A table server holding a lidded pickle jar is carried in one hand from above. Design the handle. Heights are from the table, and widths from the jar's axis.

- Two sockets receive it, 48 mm either side of the axis. They run from 26 mm (floor) to 33.5 mm (mouth) and are bored to suit. Their collars are 6 mm across and must keep 0.9 mm of wall.
- The jar, 80.6 mm wide, comes out forwards and needs 5 mm a side.
- The lid's knob ends at 178 mm. Fingers need 45 mm above it.
- A hook for tongs is fixed round the left leg at 168 mm; keep the leg straight there.
- Nothing above 270 mm.
- A 40 N upward pull at the top must leave no lasting bend.
- Wet hands, vinegar, silver-coloured.
- 1,500 a year.

A single bent rod meets this without a joint. It is hard-drawn phosphor bronze, silvered after assembly. Soft solder keeps its temper.

The collars allow a bore of 4.2 mm at most, so I take 4 mm rod. As a plain beam across the legs, the crown carries 40 × 96 / 4 = 960 N·mm, or 153 MPa. Yield is assumed at 300 MPa. The same sum for 3 mm rod gives 362 MPa.

Legs 96 mm apart on centres leave a 92 mm gap, or 5.7 mm each side of the jar. They run straight up to 186.5 mm, past the hook. A half circle of 48 mm radius joins them: one bend, 12 rod diameters in radius. Its underside is at 232.5 mm, giving the fingers over 54 mm, and its top at 236.5 mm. The ends have 0.3 mm chamfers to enter the sockets.

The slim rod is strong in lifting and much weaker against a push from front or back.

The model, in CadQuery:

```python
"""Handle. Its ends are at z = 0, which is 26 mm above the table."""

import cadquery as cq

ROD_D, LEG_X, ARCH_Z = 4.0, 48.0, 186.5  # hard-drawn rod; soft solder leaves its temper
MOUNT_Z = 28.5
COLLAR_H = 5.0
SOCKET_DEPTH = 7.5  # from mouth to floor
ROD_END_Z, ROD_CHAMFER = MOUNT_Z + COLLAR_H - SOCKET_DEPTH, 0.3

leg = ARCH_Z - ROD_END_Z
path = (
    cq.Workplane("XZ")
    .moveTo(-LEG_X, 0)
    .lineTo(-LEG_X, leg)
    .threePointArc((0, leg + LEG_X), (LEG_X, leg))
    .lineTo(LEG_X, 0)
)
handle = (
    cq.Workplane("XY")
    .moveTo(-LEG_X, 0)
    .circle(ROD_D / 2)
    .sweep(path)
    .faces("<Z")
    .edges()
    .chamfer(ROD_CHAMFER)
)

result = handle
```
